Top flange of a machine column that carries one end of a crossbeam; 40 are needed a year.

- Datum: the column's axis, with x pointing away from the machine's middle.
- Below: a box column 460 (x) by 510 mm, 6 mm wall. On its inner side a bracket of two 8 mm cheeks, 400 mm apart over their outsides, reaches to x = -528.
- Above: the beam's flat pad, which takes M20 screws from below and two 16 mm dowels. The dowel holes are made once the beam is squared.
- A bundle of leads and hoses passes up the middle and needs a 250 mm way.
- Load: about 9 kN down, 3 kN m tipping to the front, and 7 kN along the beam, 780 mm above the joint.
- Both columns must end at the same height.
- Left and right ends are turned by 180° to each other.

The flange has to spread the beam's load over column and bracket, and leave every screw head within reach of a key.

- **Plate:** S235, 830 x 510 x 25 mm, from x = -535 to 295. It covers the bracket and leaves a 65 mm ledge outside the column.
- **Screws:** eight 22 mm holes, all outside the walls. Four lie at x = 262, 32 mm off the column's face; four lie at y = ±228, beside the cheeks. The rows are over 400 mm apart front to back, so 3 kN m is only about 7 kN of pull, shared by several M20.
- **Dowels:** 16 mm holes at (262, 0) and (-377, 228), far apart to hold the beam square.
- **Opening:** 300 x 300 mm with 60 mm corners, for the leads.
- **Process:** outline and opening plasma-cut from 30 mm plate, the screw holes drilled, because plasma cuts poor holes that are narrower than the plate is thick. It is welded on, then faced to 25 mm with the other column as a pair, because welding pulls a flange out of flat. The dowel holes are left out until the beam is squared, then drilled and reamed from below through flange and pad together. One shape serves both sides when turned.

The part in CadQuery (millimetres):

```python
"""Column head."""

import cadquery as cq

CLEAR = {3: 3.4, 4: 4.5, 5: 5.5, 6: 6.6, 8: 9, 10: 11, 16: 17.5, 20: 22}  # ISO 273, medium
COLUMN_D = 510
HEAD_T = 25
HEAD_IN = 535
HEAD_OUT = 295
CABLE_WAY = 300
BOLT_X, BOLTS_Y = 262, (-210, -70, 70, 210)
HEAD_BOLTS = [(BOLT_X, y) for y in BOLTS_Y] + [(x, y) for x in (-479, -275) for y in (-228, 228)]
HEAD_DOWELS, HEAD_DOWEL = [(BOLT_X, 0), (-377, 228)], (16, 40)


def head_flange(t):
    cable_way = (
        cq.Workplane("XY")
        .rect(CABLE_WAY, CABLE_WAY)
        .extrude(t)
        .edges("|Z")
        .fillet(60)
    )
    return (
        cq.Workplane("XY")
        .center((HEAD_OUT - HEAD_IN) / 2, 0)
        .rect(HEAD_IN + HEAD_OUT, COLUMN_D)
        .extrude(t)
        .cut(cable_way)
        .copyWorkplane(cq.Workplane("XY", origin=(0, 0, t)))
        .pushPoints(HEAD_DOWELS)
        .hole(HEAD_DOWEL[0], t)
    )


head = (
    head_flange(HEAD_T)
    .copyWorkplane(cq.Workplane("XY", origin=(0, 0, HEAD_T)))
    .pushPoints(HEAD_BOLTS)
    .hole(CLEAR[20], HEAD_T)
)

result = head
```
